Background: a control cabinet in a dusty packing hall, opened by the customer's fitters.

Requirements for its door, measured from the centre of the opening, seen from the front:
- The opening is 416 mm wide and 483 mm high, in a flat steel front.
- Two weld-on hinges, 50 mm long, have their pin 232 mm to the left and 6 mm in front of the cabinet's face, at 212.5 mm above and below centre.
- A swing handle with a 19 mm threaded barrel sits 186 mm to the right and 37.5 mm below.
- A foam strip, 10 mm wide and 14 mm thick, runs round the inside and must be squeezed by about a quarter against the cabinet's face.
- An M5 stud for the door's earth wire is welded to its inside, 170 mm to the left and 157.5 mm below.
- The door may stand up to 20 mm proud. It must not flap or bow between hinges and lock.
- 300 a year.

I make the door a shallow pan from 1.5 mm DC01: one laser-cut blank, folded on all four sides.

The foam sets the depth. A 14 mm strip squeezed by a quarter is 10.5 mm thick; with the sheet that makes 12 mm. The flanges end at the cabinet's face, so they also stop the door, and the lock can't crush the foam further.

At 452 x 519 mm the door laps the opening by 18 mm all round. That is room for the flange and the 10 mm strip beside it, and leaves 6 mm to the hinge pin.

The folds stiffen a sheet that would otherwise bow between one lock and two hinges. They have a 1.5 mm inner radius and stop short of each corner, so no corner needs welding.

The earth stud is welded on and needs no hole. The only hole is 19.3 mm, for the handle's barrel.

CAD program (OpenSCAD, mm):

```openscad
// Door.

$fn = 96;

PANEL_T = 1.5;
DOOR_W = 452;
DOOR_Z = 198;
DOOR_H = 519;
DOOR_DEPTH = 12;
HANDLE_X = 186;
HANDLE_Z = 460;
LOCK_DROP = 40;
LOCK_HOLE = 19;
eps = 0.01;

// The door is drawn from behind.
lock_spot = [-HANDLE_X, HANDLE_Z - LOCK_DROP - DOOR_Z - DOOR_H / 2];

function arc(centre, r, from, to, steps = $fn / 4) =
    [for (i = [0 : steps])
        let (a = from + (to - from) * i / steps)
        centre + r * [cos(a), sin(a)]];

// A flange that rises from the plate's edge, which runs along y at x = 0; the plate lies at -x.
module folded(length, thickness, radius, height) {
    outer = radius + thickness;
    rotate([90, 0, 0])
        linear_extrude(length, center = true)
            polygon(concat(
                [[-1, 0]],
                arc([0, outer], outer, -90, 0),
                [[outer, height], [radius, height]],
                arc([0, outer], radius, 0, -90),
                [[-1, thickness]]
            ));
}

// A plate with four flanges, to outer sizes.
module pan(width, height, thickness, depth) {
    flat = [width - 4 * thickness, height - 4 * thickness];

    translate([-flat.x / 2, -flat.y / 2, 0])
        cube([flat.x, flat.y, thickness]);

    for (turn = [0, 180]) {
        rotate([0, 0, turn])
            translate([flat.x / 2, 0, 0])
                folded(flat.y, thickness, thickness, depth);
        rotate([0, 0, turn + 90])
            translate([flat.y / 2, 0, 0])
                folded(flat.x, thickness, thickness, depth);
    }
}

difference() {
    pan(DOOR_W, DOOR_H, PANEL_T, DOOR_DEPTH);
    translate([lock_spot.x, lock_spot.y, -eps])
        cylinder(d = LOCK_HOLE + 0.3, h = PANEL_T + 2 * eps);
}
```
